Job: an upright that guides a sliding rod, 38.1 mm across, at each end of a cross beam on a concrete screeding machine. 240 a year.

Heights are from the beam's underside; the beam is 63.5 mm high.
- The upright passes through two 6.35 mm steel plates, one on the beam's top face and one under it, and is welded to both.
- A guide insert fits into each end and is made to suit your bore. It needs at least 52 mm. The mouths are at -28 and +527 mm.
- Two M5 screws from outside, fore and aft, hold each insert, 11 mm from the mouth.
- Between the plates, 38 mm is free round the axis. A cylinder's flange begins 45 mm from it.

When one end of the head snags, the rod presses on the upper guide with 2.9 kN at +504 mm and on the lower with 5.6 kN at -5 mm, the opposite way. Cement splash and hosing.

The worst bending is just above the top plate: 2.9 kN × 434 mm = 1,260 N m. The room allows up to 76 mm across, and the inserts want a large bore, so a thin round tube suits better than a thick small one.

I choose 63.5 by 2.1 mm. Its section modulus is 6,020 mm³, so the snag gives 209 MPa. S355 carries that with a factor of 1.7; S235 would have hardly any margin.

The tube is sawn to 555 mm, and the inserts locate on its ends and in its 59.3 mm bore. Each end is cross-drilled right through at 5.5 mm, 11 mm from the mouth, so one drilling makes both clearance holes for the M5 screws. They lie near the free ends, where bending is small. No thread is cut in the tube, since 2.1 mm would hold fewer than three turns.

The model, in FreeCAD:

```python
"""Column. z = 0 is its lower mouth, 28.25 below the beam's underside, and x runs fore and aft. COLUMN_Z gives both mouths' heights above the ground."""

import FreeCAD as App
import Part
from FreeCAD import Vector

COLUMN_WALL = 2.1
COLUMN_D, COLUMN_Z = 63.5, (535, 1090)
GLAND_SCREW_AT = 11


def round_tube(d, wall, length):
    outer = Part.makeCylinder(d / 2, length)
    bore = Part.makeCylinder(d / 2 - wall, length)
    return outer.cut(bore)


def make_column():
    length = COLUMN_Z[1] - COLUMN_Z[0]
    column = round_tube(COLUMN_D, COLUMN_WALL, length)
    holes = [
        Part.makeCylinder(5.5 / 2, 2 * COLUMN_D, Vector(-COLUMN_D, 0, z), Vector(1, 0, 0))
        for z in (GLAND_SCREW_AT, length - GLAND_SCREW_AT)
    ]
    return column.cut(holes)


result = make_column()
Part.show(result)
```
